Design the open box, closed by a flat lid, that protects a measuring board on a robot's moving carriage. Motor cables pass through the same box and must not disturb the board. Datum: centre of the base.

- Board: 124 × 108 × 1.6 mm, centred at y 25, on four M3 standoffs 10 mm high at ±57, ±48 from its own centre.
- Mounting: two M6 threads in the carriage at (±40, 35).
- At y −61: a 42 mm conduit enters from −x by an M36 gland with four 9 mm motor leads and four 6.5 mm signal leads. The motor leads leave toward +x by an M32 gland.
- The signal leads cross to the board.
- Three more signal leads enter by M16 glands: two from +x, one from +y.
- Coolant mist, constant acceleration.
- 60 a year.

Threaded glands, a sealed lid and an electrical barrier call for solid metal walls. At 60 a year I mill the box from 6061-T6 bar, which needs no tooling.

It measures 150 × 180 × 52 mm with 6 mm walls and floor. A 4 mm wall at y −38 to −34, left standing in the milling, divides it: the motor leads run straight through a channel on one side, and the board lies on the other with 5 mm or more along its edges and about 3 to 4 mm at its corners. A notch 64 wide and 12 deep in that wall's top lets the four signal leads across.

The inside corners stay full, so the lid's M4 screws find 10 mm of thread there. The M36 and M32 threads are cut deeper than the wall, since they run into those corners. Small glands sit 40 mm up, above the board. The two fixing holes lie under the board, so the box is screwed down first.

CAD program (CadQuery, mm):

```python
"""Board box."""

import cadquery as cq

X, Y = cq.Vector(1, 0, 0), cq.Vector(0, 1, 0)
CLEAR = {3: 3.4, 4: 4.5, 5: 5.5, 6: 6.6, 8: 9, 10: 11, 12: 13.5, 16: 17.5, 20: 22, 24: 25}


def corners(x, y, about=(0, 0)):
    return [(about[0] + i * x, about[1] + j * y) for i, j in ((-1, -1), (1, -1), (1, 1), (-1, 1))]


BOARD_BOX_SIZE = (150, 180, 52)
BOX_WALL = 6
BOX_CORNER = 7
BOARD_BOX_FIX = [(-40, 35), (40, 35)]
PARTITION, NOTCH_X, NOTCH = (-38, -34), -24, (64, 12)  # a wall parts the motor leads' channel from the board; the resolver leads cross it in a notch
BOARD_Y = 25
BOARD_AT = corners(57, 48, (0, BOARD_Y))
BOARD_PLUGS = [(30, 26), *((x, -31) for x in (32, 16, 0, -16, -32, -48))]  # first pins: the cabinet's line, then the six motors


def outline(points, radius):
    """A sketch through corners (x, y), all rounded."""
    return cq.Sketch().polygon([*points, points[0]]).vertices().fillet(radius)


def port(size, way, d, *places, height=0, depth=BOX_WALL):
    """Gland threads in the wall of a box that looks along way."""
    origin = (way.x * size[0] / 2, way.y * size[1] / 2, height or (size[2] + BOX_WALL) / 2)
    face = cq.Plane(origin, X if way.y else Y, way)
    return cq.Workplane(face).pushPoints([(p, 0) for p in places]).circle(d / 2).extrude(-depth)


CHANNEL_Y, SIGNAL_Z = (PARTITION[0] + BOX_WALL - BOARD_BOX_SIZE[1] / 2) / 2, 40
BOARD_PORTS = [port(BOARD_BOX_SIZE, -X, 36, CHANNEL_Y, depth=12), port(BOARD_BOX_SIZE, X, 32, CHANNEL_Y, depth=9),
               port(BOARD_BOX_SIZE, X, 16, -14, 12, height=SIGNAL_Z), port(BOARD_BOX_SIZE, Y, 16, BOARD_PLUGS[0][0], height=SIGNAL_Z)]


def box_rooms(size, partition):
    """The inside of a box on both sides of a partition, with its corners left full for the lid's screws."""
    x, y, cut = size[0] / 2 - BOX_WALL, size[1] / 2 - BOX_WALL, 8
    low, high = ([(s * a, s * b) for a, b in ((-x, cut - y), (cut - x, -y), (x - cut, -y), (x, cut - y))] for s in (1, -1))
    rooms = [low + [(x, partition[0]), (-x, partition[0])], high + [(-x, partition[1]), (x, partition[1])]]
    return [outline(room, 11) for room in rooms]


def box(size, fixing, standoffs, ports, partition):
    part = cq.Workplane("XY").box(*size, centered=(True, True, False)).edges("|Z").fillet(BOX_CORNER)
    for room in box_rooms(size, partition):
        part = part.cut(cq.Workplane("XY", origin=(0, 0, BOX_WALL)).placeSketch(room).extrude(size[2]))

    notch = (
        cq.Workplane("XY", origin=(NOTCH_X, sum(partition) / 2, size[2]))
        .rect(NOTCH[0], 2 * BOX_WALL)
        .extrude(-NOTCH[1])
    )
    lid_holes = (
        cq.Workplane("XY", origin=(0, 0, size[2]))
        .pushPoints(corners(size[0] / 2 - BOX_CORNER, size[1] / 2 - BOX_CORNER))
        .circle(4 / 2)
        .extrude(-10)
    )
    fixing_holes = cq.Workplane("XY").pushPoints(fixing).circle(CLEAR[6] / 2).extrude(BOX_WALL)
    standoff_holes = cq.Workplane("XY").pushPoints(standoffs).circle(3 / 2).extrude(BOX_WALL)

    for tool in (notch, lid_holes, fixing_holes, standoff_holes, *ports):
        part = part.cut(tool)
    return part


result = box(BOARD_BOX_SIZE, BOARD_BOX_FIX, BOARD_AT, BOARD_PORTS, PARTITION)
```
